A plain shaft turns in a ball bearing, and this ring joins the two. Distances run along the axis from the ball row.

- Shaft 31.75 mm, h7, no keyway, turning either way at up to 1,500 rpm.
- It is locked by two 5/16-24 UNF cup-point screws, 7.94 mm long, at 8 N m (about 5 kN each). Their 5/32 inch key must pass a housing face 15 mm in front.
- Nine balls of 11.112 mm run in an outer raceway 64.612 mm across its bottom. Clearance across the bearing: 0.006 to 0.028 mm.
- Rubber lips of 46.3 mm free bore rub 7.7 mm out on both sides. Pressed shields of 46.7 mm bore grip from 11.3 to 13.3 mm out.
- Radial load 2.5 kN running, 12 kN standing; end push 500 N.
- 20,000 rings a year.

The balls need a hard track and the screws need threads that won't crack. One ring of 100Cr6 gives both: it is forged, turned and tapped, then induction hardened only at the raceway. The bore, raceway and shoulder are ground.

The raceway's bottom diameter is 42.37 mm, which leaves 0.016 mm of clearance, and 5.3 mm of steel lies under it. Its sides take the end push both ways.

The shoulder is 46.8 mm all along, so the lips stretch 0.25 mm a side and the shields press on. It also gives a 7.5 mm wall, enough for five full threads once the screws bite. At 5 kN those threads see 5,000/(π × 6.8 × 5.3) = 44 MPa.

The screws are 120 degrees apart and push the shaft against the far wall. They sit 18.4 mm forward: the key clears the housing by 1.1 mm, and 3 mm of ring remains outside the holes. The ring runs 25.4 mm forward and 17.5 mm back.

CAD program (FreeCAD, mm):

```python
"""Inner ring."""

import FreeCAD as App
import Part
from FreeCAD import Vector

BORE, SHOULDER_D, INNER_W, PLAIN_END = 31.75, 46.8, 42.9, 17.5  # bore 0 to +0.018, for a 1 1/4 inch shaft
LONG_END = INNER_W - PLAIN_END
BORE_CHAMFER, RING_CHAMFER = 1.5, 0.5
BALL_D = 11.112
PITCH_D = 53.5
RACE_R, RADIAL_PLAY = 5.75, 0.016
INNER_RACE = (PITCH_D - BALL_D - RADIAL_PLAY) / 2 + RACE_R  # radius at which the centre of the raceway's arc lies
SCREW_D = 7.94
SCREW_Z, SCREW_ANGLES = LONG_END - 7, (38, 158)


def radial(angle, r, z):
    """A place on a ring, with its z pointing away from the shaft."""
    turn = App.Placement(Vector(0, 0, 0), App.Rotation(Vector(0, 0, 1), angle))
    return turn * App.Placement(Vector(r, 0, z), App.Rotation(Vector(0, 1, 0), 90))


r_in, r_out = BORE / 2, SHOULDER_D / 2
section = Part.Face(Part.makePolygon([
    Vector(r_in + BORE_CHAMFER, 0, -PLAIN_END),
    Vector(r_out - RING_CHAMFER, 0, -PLAIN_END),
    Vector(r_out, 0, -PLAIN_END + RING_CHAMFER),
    Vector(r_out, 0, LONG_END - RING_CHAMFER),
    Vector(r_out - RING_CHAMFER, 0, LONG_END),
    Vector(r_in + BORE_CHAMFER, 0, LONG_END),
    Vector(r_in, 0, LONG_END - BORE_CHAMFER),
    Vector(r_in, 0, -PLAIN_END + BORE_CHAMFER),
    Vector(r_in + BORE_CHAMFER, 0, -PLAIN_END),
]))
ring = section.revolve(Vector(0, 0, 0), Vector(0, 0, 1), 360)
ring = ring.cut(Part.makeTorus(INNER_RACE, RACE_R))

for a in SCREW_ANGLES:
    screw = Part.makeCylinder(SCREW_D / 2, SHOULDER_D)
    screw.Placement = radial(a, 0, SCREW_Z)
    ring = ring.cut(screw)

result = ring
Part.show(result)
```
